Design the deck of a wheeled robot station of at most 300 kg, 50 a year, which also earths everything bolted to it. Positions are in mm from the column's axis, y to the rear:
- column foot, six M8 on a 180 mm circle
- table feet, M8 at (±300, −282) and (±300, −160)
- castors under (±365, −350) and (±365, 575), four M8 each, 61.5 × 51.5
- jacks, M16 at (±515, −320) and (±515, 650)
- control boxes, M6 on 166 × 450 rectangles about (−112, 474) and (236, 463), turned −5° and −7°
- earth straps, M4 at (−226, 735) and (130, 728); cable holder, M8 at (60, 440)

A tube frame is welded underneath, with cross beams ending at x = ±405. On an uneven floor two jacks may carry everything.

Everything bolts on from above or below, so one flat plate with threads serves all of it. I take S235, 9.53 mm thick: it welds to the frame and gives an M8 more than a diameter of thread. Laser cutting makes the outline and holes in one setting, without tools, and the holes are then tapped. Only the two M4 need a drill: their 3.3 mm holes are too small for the laser in this thickness, so it just marks them. Threads and earth seats stay free of paint.

The middle is a 660 × 1,200 mm rectangle. Round lobes of 120 mm radius cover the castors, and ears 60 mm wide run on to the jacks, so the plate is wide only where something stands.

With two jacks carrying 300 kg, each takes 1,472 N. The longest ear leaves its lobe about 52 mm from the jack: 1,472 × 52 / (60 × 9.53² / 6) = 84 MPa. The frame holds the plate only out to x = 405, though, 110 mm from the jack. If no more than a strip as wide as the ear bends there, it sees 1,472 × 110 / (60 × 9.53² / 6) = 178 MPa, still under the yield of 235 MPa.

The part in CadQuery (millimetres):

```python
"""Base plate."""

import math

import cadquery as cq

DECK_T = 9.53
DECK_W = 660
DECK_FRONT = -440
DECK_REAR = 760
LOBE_R, LOBES, JACKS, EAR_W = 120, ((365, -350), (365, 575)), ((515, -320), (515, 650)), 60
CASTOR_HOLES = (61.5, 51.5)
COLUMN_PCD = 180
HOOP_X = 300
HOOP_FRONT = -347
HOOP_REAR = -95
HOOP_FOOT = 90
DECK_HOLDER = (60, 440)  # between the boxes
BOX_W = 230
BOX_L = 540
BOXES = {"left": (-135, 205, -5), "right": (203, 195, -7)}  # middle of the front face, and its turn
BOX_BOLTS = (166, 450)  # through the feet into the deck


def bolt_circle(pcd, count, start=0):
    angles = [math.radians(start + 360 * k / count) for k in range(count)]
    return [(pcd / 2 * math.cos(a), pcd / 2 * math.sin(a)) for a in angles]


def corners(width, length):
    return [(sx * width / 2, sy * length / 2) for sx in (-1, 1) for sy in (-1, 1)]


def both_sides(spots):
    return [(side * x, y) for x, y in spots for side in (-1, 1)]


HOOP_BOLTS = (HOOP_FRONT + HOOP_FOOT - 25, HOOP_REAR - HOOP_FOOT + 25)


def castor_screws():
    return [(x + dx, y + dy) for x, y in both_sides(LOBES) for dx, dy in corners(*CASTOR_HOLES)]


def box_point(side, px, py):
    x, y, turn = BOXES[side]
    place = cq.Location(cq.Vector(x, y, 0), cq.Vector(0, 0, 1), turn)
    return (place * cq.Location(cq.Vector(px, py, 0))).toTuple()[0][:2]


def deck_earth(side):
    """The bare seat beside a box on which its earth strap is screwed."""
    return box_point(side, -BOX_W / 2 - 22, BOX_L - 20)


def deck_threads():
    return {
        4: [deck_earth(side) for side in BOXES],
        6: [box_point(side, x, BOX_L / 2 + y) for side in BOXES for x, y in corners(*BOX_BOLTS)],
        16: both_sides(JACKS),
        8: [
            *castor_screws(),
            *bolt_circle(COLUMN_PCD, 6, 30),
            *both_sides([(HOOP_X, y) for y in HOOP_BOLTS]),
            DECK_HOLDER,
        ],
    }


plate = (
    cq.Workplane("XY")
    .box(DECK_W, DECK_REAR - DECK_FRONT, DECK_T, centered=(True, True, False))
    .translate((0, (DECK_FRONT + DECK_REAR) / 2, 0))
    .edges("|Z")
    .fillet(30)
)
lobes = cq.Workplane("XY").pushPoints(both_sides(LOBES)).circle(LOBE_R).extrude(DECK_T)
plate = plate.union(lobes)

for (lx, ly), (jx, jy) in zip(both_sides(LOBES), both_sides(JACKS)):
    ear = (
        cq.Workplane("XY")
        .center((lx + jx) / 2, (ly + jy) / 2)
        .slot2D(math.hypot(jx - lx, jy - ly) + EAR_W, EAR_W, math.degrees(math.atan2(jy - ly, jx - lx)))
        .extrude(DECK_T)
    )
    plate = plate.union(ear)

for d, points in deck_threads().items():
    plate = plate.faces(">Z").workplane(origin=(0, 0, 0)).pushPoints(points).hole(d)

result = plate
```
